- Top of the camera pod under a helicopter drone's nose. The pod's shell hangs from it, about 0.3 kg with the electronics inside.
- Datum: the pan axis, x = y = 0, front toward -x, and the seam with the pod's shell as z = 0.
- The shell's rim runs from x = -103 to 96, 45.5 mm to each side, 1.4 mm thick, with bevelled front corners. It has screw bosses at x = -75 and 83, y = ±39.
- An aluminium hanger passes up through the lid, 10 x 14 mm, centred at x = -17. Fillets of 1.5 mm widen its neck to 17 mm across at the foot. Its two shoulders, at z = 11.6, have M3 threads at y = ±13.
- A video unit, 64 x 54 x 16 mm and 85 g, hangs inside at x = 43. A 2.5 mm cable comes down the pan axis.
- Above, a turning bar and its knob start at z = 18.5. Behind, the battery stands 112 mm from the axis, and the pod pans 150° each way.
- Rain, 120 a year.

The lid carries the pod's shell, so its load path comes first: four tapping screws down into the shell's bosses, and two M3 screws down into the hanger's shoulders. The lid's roof lies directly on those shoulders. Its top is at z = 13, which leaves 5.5 mm under the turning knob.

It is sintered in PA12 with the shell's 1.4 mm wall, and painted. Bosses at the four corners hold 2.6 mm holes, with 4.8 mm counterbores that sink the heads.

The slot for the hanger is 10.4 x 17.4 mm. It is longer across to clear the fillets at the neck's foot, 17 mm wide, so the roof lies flat on the shoulders. A 7 mm hole on the pan axis passes the cable.

In front and at the sides the roof steps down to z = 6, with a bevel between. The flat underside of the high part takes the video unit on tape. The bevelled front corners swing at 109 mm, inside the battery's 112. Shallow panels in roof and bevels are only for looks.

Rain must stay out. If the front bosses ended at z = 5.5, under the step, each front counterbore would break through the bevel into the pod, up to 1.7 mm high. So they rise to z = 9, into the bevel's wall, and keep 1.1 mm between counterbore and inside.

At assembly, non-setting sealant closes the seam, the bosses' faces included, the slot and the cable's hole, and goes under the heads of the two M3 screws. The hole leaves a gap of 2.25 mm all round the cable with nothing behind it, so there the sealant is pressed in as a plug that laps over the hole's edge above and below. As it stays soft, the cable can twist while the pod pans, and the lid still comes off.

CAD program (build123d, mm):

```python
"""Pod lid. Here the pan axis stands at x = -317, y = 0, and the seam with the pod's shell lies at z = 186."""

import math
from collections import namedtuple
from functools import cache
from build123d import *

PAN_X = -317
PAN_BAR = (24, 110)
HANGER_T = 10
POD_FRONT, POD_REAR, POD_HALF, POD_Z, POD_SEAM, POD_CROWN, POD_WALL = [(-417, 108), (-420, 192)], -221, (39, 46), (100, 192), 186, 199, 1.4
POD_BELLY = [(-409, 102), (-322, 95), (POD_REAR, 121)]
POD_SCREWS = [(x, y) for x in (-392, -234) for y in (-39, 39)]
X, Y, Z = Vector(1, 0, 0), Vector(0, 1, 0), Vector(0, 0, 1)
SIDES = (-1, 1)
UP = (Align.CENTER, Align.CENTER, Align.MIN)
THREAD_PITCH = {2: 0.4, 2.5: 0.45, 3: 0.5, 4: 0.7, 5: 0.8, 6: 1, 7: 0.75, 8: 0.75}


def at(point, z=Z, x=None):
    return Plane(Vector(point), x_dir=x, z_dir=z).location


def outline(points, r=0):
    """A polygon. Its corners have the radius r, or the one that a point gives as its third number."""
    with BuildSketch() as sketch:
        Polygon(*[p[:2] for p in points], align=None)
        for p in points:
            if radius := p[2] if len(p) > 2 else r:
                fillet(sketch.vertices().sort_by_distance((*p[:2], 0))[0], radius)
    return sketch.sketch


def both_halves(points):
    """Points of one half of an outline, followed by their mirror images across its first axis."""
    return [*points, *[(p[0], -p[1], *p[2:]) for p in points[::-1] if p[1]]]


def grown(points, d, closed=True):
    """An anticlockwise polygon moved outward by d, or an open line moved to its right."""
    pts, out = [Vector(*p[:2]) for p in points], []
    for k, p in enumerate(pts):
        ways = [p - pts[k - 1]] * (closed or k > 0) + [pts[(k + 1) % len(pts)] - p] * (closed or k < len(pts) - 1)
        a, b = (w.normalized().cross(Z) for w in (ways[0], ways[-1]))
        q = p + (a + b) * (d / (1 + a.dot(b)))
        out.append((q.X, q.Y))
    return out


def slab(x, y, z, mode=Mode.ADD):
    """A box between two values of each axis."""
    with Locations((min(x), min(y), min(z))):
        Box(abs(x[1] - x[0]), abs(y[1] - y[0]), abs(z[1] - z[0]), align=Align.MIN, mode=mode)


def peg(point, along, d, length, mode=Mode.ADD):
    with Locations(at(point, along)):
        Cylinder(d / 2, length, align=UP, mode=mode)


Bore = namedtuple("Bore", "at along d depth how through")


def bores(points, along, d, depth, how="drill", through=False):
    """Holes that start at the points. how: drill, flat (a flat floor), tap, ream or seat (bored, with a lead-in)."""
    return [Bore(Vector(p), Vector(along), d, depth, how, through) for p in points]


def pilot_depth(hole):
    return hole.depth + 3 * THREAD_PITCH[hole.d]


def drill(holes):
    for hole in holes:
        peg(hole.at, hole.along, hole.d, hole.depth, Mode.SUBTRACT)
        if hole.how == "tap" and not hole.through:
            peg(hole.at, hole.along, hole.d - THREAD_PITCH[hole.d], pilot_depth(hole), Mode.SUBTRACT)
        if hole.how == "seat":
            with Locations(at(hole.at, hole.along)):
                Cone(hole.d / 2 + 0.3, hole.d / 2, 0.3, align=UP, mode=Mode.SUBTRACT)


def across(a, b):
    """The facet that stands on the line a to b of the side view."""
    return (a[0], 0, a[1]), (b[0], 0, b[1]), (b[0], 1, b[1])


def cut_facets(facets, inside, t):
    """Trims the body by planes through three points each, on both sides, t below the skin."""
    for points in facets:
        for s in SIDES:
            a, b, c = (Vector(x, s * y, z) for x, y, z in points)
            normal = (b - a).cross(c - a).normalized()
            normal *= math.copysign(1, normal.dot(a - Vector(inside)))
            if s > 0 or abs(normal.Y) > 1e-6:
                split(bisect_by=Plane(a - normal * t, z_dir=normal), keep=Keep.BOTTOM)


HANGER_X = PAN_X - PAN_BAR[0] / 2 - HANGER_T
pod_half_at = lambda z: POD_HALF[0] + (POD_HALF[1] - POD_HALF[0]) * (z - POD_Z[0]) / (POD_Z[1] - POD_Z[0])


@cache
def pod_body(t):
    (low, high), (foot, brow), (chin, keel, heel) = POD_Z, POD_FRONT, POD_BELLY
    with BuildPart() as body:
        slab((brow[0] - 5, POD_REAR - t), (-50, 50), (keel[1] - 1, POD_CROWN - t))
        cut_facets([across(foot, brow), across(foot, chin), across(chin, keel), across(keel, heel),
                    ((-400, POD_HALF[0], low), (-300, POD_HALF[0], low), (-300, POD_HALF[1], high)),
                    ((brow[0], 36, high), (brow[0] + 10, POD_HALF[1], high), (foot[0], 30, foot[1])),
                    (*[(x, pod_half_at(z + 4), z + 4) for x, z in (chin, keel)], (keel[0], POD_HALF[0] - 5, keel[1]))], (-330, 0, 150), t)
    with BuildPart() as step:
        slab((brow[0] - 6, -262 + t), (-51, 51), (high - t, POD_CROWN + 1))
        cut_facets([across((-268, high), (-262, POD_CROWN))], (-330, 0, 200), -t)
        crown = both_halves([(-415, 33), (-408, 40), (-250, 40)])[::-1]
        loft([Plane.XY.offset(z - t) * outline(grown(crown, -inset - t)) for z, inset in ((high, 0), (POD_CROWN + 2, 7))], ruled=True, mode=Mode.SUBTRACT)
    with BuildPart() as pod:
        add(body.part)
        add(step.part, mode=Mode.SUBTRACT)
    return pod.part


def pod_shell(keep):
    with BuildPart() as shell:
        add(pod_body(0))
        add(pod_body(POD_WALL), mode=Mode.SUBTRACT)
        for x, y in POD_SCREWS:
            slab((x - 3.5, x + 3.5), (y - math.copysign(3.5, y), math.copysign(44.4, y)), (POD_SEAM - 9, POD_Z[1] - 0.5 if x < PAN_X else POD_CROWN - 0.5))
            if x < PAN_X:  # the front bosses rise into the bevel's wall, so that their counterbores don't open into the pod
                rise = ((-3.5, POD_Z[1] - 1), (0.5, POD_Z[1] - 1), (-2.5, POD_SEAM + 9), (-3.5, POD_SEAM + 9))
                extrude(Plane.YZ.offset(x) * outline([(y + math.copysign(1, y) * out, z) for out, z in rise]), 3.5, both=True)
        split(bisect_by=Plane.XY.offset(POD_SEAM), keep=keep)
    return shell.part


LID_SCREW_Y, BEVEL_Z = 13, (POD_Z[1] + POD_CROWN) / 2

with BuildPart() as lid:
    add(pod_shell(Keep.TOP))
    slab((HANGER_X - 0.2, HANGER_X + HANGER_T + 0.2), (-8.7, 8.7), (POD_SEAM, POD_CROWN), Mode.SUBTRACT)  # sealant closes this slot and the cable's hole
    drill(bores([(HANGER_X + HANGER_T / 2, s * LID_SCREW_Y, POD_CROWN) for s in SIDES], -Z, 3.2, 3) + bores([(PAN_X, 0, POD_CROWN)], -Z, 7, 3))
    drill(bores([(x, y, POD_SEAM) for x, y in POD_SCREWS], Z, 2.6, 3) + bores([(x, y, POD_SEAM + 2.5) for x, y in POD_SCREWS], Z, 4.8, 15))
    for y in (-14, 14):
        slab((-402, -372), (y - 8, y + 8), (POD_CROWN - 0.5, POD_CROWN), Mode.SUBTRACT)
    with BuildSketch(Plane((-412.3, 0, BEVEL_Z), x_dir=Y, z_dir=(-9, 0, 7))), GridLocations(38, 1, 2, 1):
        RectangleRounded(18, 5, 1)
    extrude(amount=0.6, both=True, mode=Mode.SUBTRACT)
    for s in SIDES:
        with BuildSketch(Plane((-374, s * 37.3, BEVEL_Z), x_dir=X, z_dir=(0, s * 9, 7))), GridLocations(9, 1, 3, 1):
            RectangleRounded(6.5, 4.5, 1)
        extrude(amount=0.6, both=True, mode=Mode.SUBTRACT)
        slab((-379, -361), (s * 41.5, s * 44), (POD_Z[1] - 0.4, POD_Z[1]), Mode.SUBTRACT)

result = lid.part
```
